A gripper has to come off its robot arm while the mounting plate stays on. That plate is yours. Datum: flange axis, z 0 at the gripper's side, mm. The gripper's top is 115×66, with M4 threads at (±50.5, ±26), 6 below z 0, and two 6 mm sleeves standing 3 proud at (±50.5, 26). On the arm side lies a 68 mm round spacer, 9 thick, with a 31.5 spigot 4 long. Four M6 screws pass through it into the arm on a 50 mm circle at 45°, and a 6 mm dowel sits at (0, 25). A cap for a spare cable exit, 15.8 wide and 5 high, runs from x 48 to 67 at z 0, held by an M3 screw at x 53. Stay within 140×80 in plan. A crash puts 51 N m on the plate about y. Indoor use, 400 a year.

The two sets of screws have to work from opposite sides. The M6 heads are sunk 6.5 mm into the gripper's side and go to the arm first. The M4 heads are sunk 4.5 mm into the arm's side, outside the spacer, so a key reaches them with the plate in place. A thickness of 10 mm leaves 3.5 mm under the M6 heads and at least 2.2 mm under the M4 heads. In a crash, two M4 screws share 51 N m / 101 mm = 505 N.

The plate is milled 6061, anodised. The bore for the spigot goes right through, and the dowel is pressed to the floor of a 5 mm hole. Two hollows 7.5 mm deep take out weight and leave a 2.5 mm skin, which thins to 2.1 mm at the rounded end. A lobe at one end follows the cap out to x 67, over a 16 x 5 mm channel. The long sides bulge by 3 mm above a 45° undercut, so the plate measures 124.5 x 72 mm.

The part in CadQuery (millimetres):

```python
"""Adapter plate."""

import math
import cadquery as cq

LENGTH, DEPTH, CORNER_R = 115, 66, 5
ADAPTER_T = 10
LEAD = 0.3  # lead-in of bores
HEAD_D, HEAD_DEEP = 7.5, 4.5  # counterbore of the M4 screws
SLEEVE_D = 6
POCKET_R = 5.2
PLAY = 0.1
STACK_X = 50.5
STACK_Y = 26
STACK_SEAT = 3
PIN_PRESS = 0.02
BULGE, BULGE_X, BULGE_BLEND_R, ADAPTER_EDGE, ADAPTER_END_R = 3, 36, 30, 0.5, 5
LOBE_OUT, LOBE_R, LOBE_RISE = 9.5, 55, 3
CAP_W, CAP_H = 16, 5
CAP_SCREW_X = 53
HOLLOW_X, HOLLOW_Y, HOLLOW_NECK, HOLLOW_DEEP = (24.5, 45, 54), 29.5, 15, 7.5
FLANGE_PCD, SPIGOT_D, FLANGE_PIN_D = 50, 31.5, 6  # ISO 9409-1-50-4-M6
FLANGE_PIN_SUNK = 5
FLANGE_HEAD_D, FLANGE_HEAD_DEEP = 11, 6.5
CLEARANCE = {2: 2.2, 2.5: 2.7, 3: 3.4, 4: 4.5, 5: 5.5, 6: 6.6}
REAM_SHORT, REAM_STOCK = 0.5, 0.1


def polar(radius, angle, centre=(0, 0)):
    return centre[0] + radius * math.cos(math.radians(angle)), centre[1] + radius * math.sin(math.radians(angle))


def opposite(points):
    """The points, and the same again half a turn on."""
    return [*points, *((-x, -y, *rest) for x, y, *rest in points)]


def four(x, y):
    return opposite([(x, y), (-x, y)])


STACK_SCREWS = four(STACK_X, STACK_Y)
STACK_SLEEVES = [(-STACK_X, STACK_Y), (STACK_X, STACK_Y)]  # both at the rear, so the plate goes on one way only
FLANGE_SCREWS = [polar(FLANGE_PCD / 2, 45 + 90 * k) for k in range(4)]
FLANGE_PIN = polar(FLANGE_PCD / 2, 90)


def bore(*steps, lead=LEAD):
    """A stepped hole with a lead-in, down from z = 0; each step is (diameter, depth)."""
    points, top = [(0, 0), (steps[0][0] / 2 + lead, 0)], lead
    for d, depth in steps:
        points += [(d / 2, -top), (d / 2, -depth)]
        top = depth
    points.append((0, -top))
    return cq.Workplane("XZ").polyline(points).close().revolve(360, (0, 0, 0), (0, 1, 0))


def reamed(d, depth, lead=LEAD):
    """A blind hole with a flat floor. The reamer stops short of the floor, and a pin's chamfer lies in that last part."""
    return bore((d, depth - REAM_SHORT), (round(d) - REAM_STOCK, depth), lead=lead)


def sink(body, cutter, points, z, flip=False):
    """Takes the cutter out of the body at each point; with flip it enters from below."""
    if flip:
        cutter = cutter.rotate((0, 0, 0), (1, 0, 0), 180)
    for x, y in points:
        body = body.cut(cutter.translate((x, y, z)))
    return body


def adapter_blank():
    x, y = LENGTH / 2, DEPTH / 2
    apex = x + LOBE_OUT
    corner = y - 0.6
    lobe_end = apex - LOBE_R + math.sqrt(LOBE_R**2 - corner**2)
    return (
        cq.Workplane("XY")
        .polyline([
            (lobe_end, corner), (BULGE_X, y + BULGE), (-BULGE_X, y + BULGE), (-x, corner),
            (-x, -corner), (-BULGE_X, -y - BULGE), (BULGE_X, -y - BULGE), (lobe_end, -corner),
        ])
        .threePointArc((apex, 0), (lobe_end, corner))
        .close()
        .extrude(ADAPTER_T)
        .edges("|Z").filter(lambda e: abs(e.Center().x) > BULGE_X + 1).fillet(CORNER_R)
        .edges("|Z").filter(lambda e: abs(abs(e.Center().x) - BULGE_X) < PLAY).fillet(BULGE_BLEND_R)
        .faces(">Z").edges().chamfer(ADAPTER_EDGE)
    )


def adapter_skin():
    """Adapter plate and cable cap as one body: undercut along both bulges, and sloped under the lobe."""
    x, y = LENGTH / 2, DEPTH / 2
    r = ADAPTER_END_R
    end_rounding = (
        cq.Workplane("XZ")
        .moveTo(-x - 1, ADAPTER_T - r - 1)
        .lineTo(-x, ADAPTER_T - r - 1)
        .lineTo(-x, ADAPTER_T - r)
        .tangentArcPoint((-x + r, ADAPTER_T), relative=False)
        .lineTo(-x + r + 1, ADAPTER_T)
        .lineTo(-x + r + 1, ADAPTER_T + 1)
        .lineTo(-x - 1, ADAPTER_T + 1)
        .close()
        .extrude(DEPTH, both=True)
    )
    skin = adapter_blank().cut(end_rounding)
    for side in (-1, 1):
        undercut = (
            cq.Workplane("YZ")
            .polyline([(side * y, 0), (side * (y + 2 * BULGE), 0), (side * (y + 2 * BULGE), 2 * BULGE)])
            .close()
            .extrude(LENGTH, both=True)
        )
        skin = skin.cut(undercut)
    lobe_slope = (
        cq.Workplane("XZ")
        .polyline([(x, 0), (x + 2 * LOBE_OUT, 0), (x + 2 * LOBE_OUT, 2 * LOBE_RISE)])
        .close()
        .extrude(DEPTH, both=True)
    )
    return skin.cut(lobe_slope)


def hollows():
    """Two pockets that lighten the adapter; the left one reaches out between the corner screws."""
    (near, far, end), y, neck = HOLLOW_X, HOLLOW_Y, HOLLOW_NECK
    inner_corners = cq.selectors.BoxSelector((-far - 1, -neck - 1, -1), (-far + 1, neck + 1, HOLLOW_DEEP + 1))
    left = (
        cq.Workplane("XY")
        .polyline([(-near, -y), (-near, y), (-far, y), (-far, neck), (-end, neck), (-end, -neck), (-far, -neck), (-far, -y)])
        .close()
        .extrude(HOLLOW_DEEP)
        .edges(cq.selectors.StringSyntaxSelector("|Z") - inner_corners).fillet(POCKET_R)
        .edges(inner_corners).fillet(3)
    )
    right = (
        cq.Workplane("XY")
        .center((near + far) / 2, 0)
        .rect(far - near, 2 * y)
        .extrude(HOLLOW_DEEP)
        .edges("|Z").fillet(POCKET_R)
    )
    return left, right


adapter = adapter_skin()
for hollow in hollows():
    adapter = adapter.cut(hollow)

# the spare cable way
cable_way = cq.Workplane("XY").box(LENGTH, CAP_W, CAP_H, centered=(False, True, False))
adapter = adapter.cut(cable_way.translate((HOLLOW_X[0], 0, 0)))

adapter = sink(adapter, bore((SPIGOT_D, ADAPTER_T), lead=0.5), [(0, 0)], ADAPTER_T)
adapter = sink(adapter, reamed(FLANGE_PIN_D - PIN_PRESS, FLANGE_PIN_SUNK), [FLANGE_PIN], ADAPTER_T)  # the dowel is pressed to its floor
adapter = (
    adapter.faces(">Z").workplane(origin=(0, 0, 0))
    .pushPoints(STACK_SCREWS).cboreHole(CLEARANCE[4], HEAD_D, HEAD_DEEP)
    .pushPoints([(CAP_SCREW_X, 0)]).hole(3)
)
adapter = sink(adapter, bore((FLANGE_HEAD_D, FLANGE_HEAD_DEEP), (CLEARANCE[6], ADAPTER_T)), FLANGE_SCREWS, 0, flip=True)
adapter = sink(adapter, bore((SLEEVE_D, STACK_SEAT + 3 * PLAY)), STACK_SLEEVES, 0, flip=True)

result = adapter
```
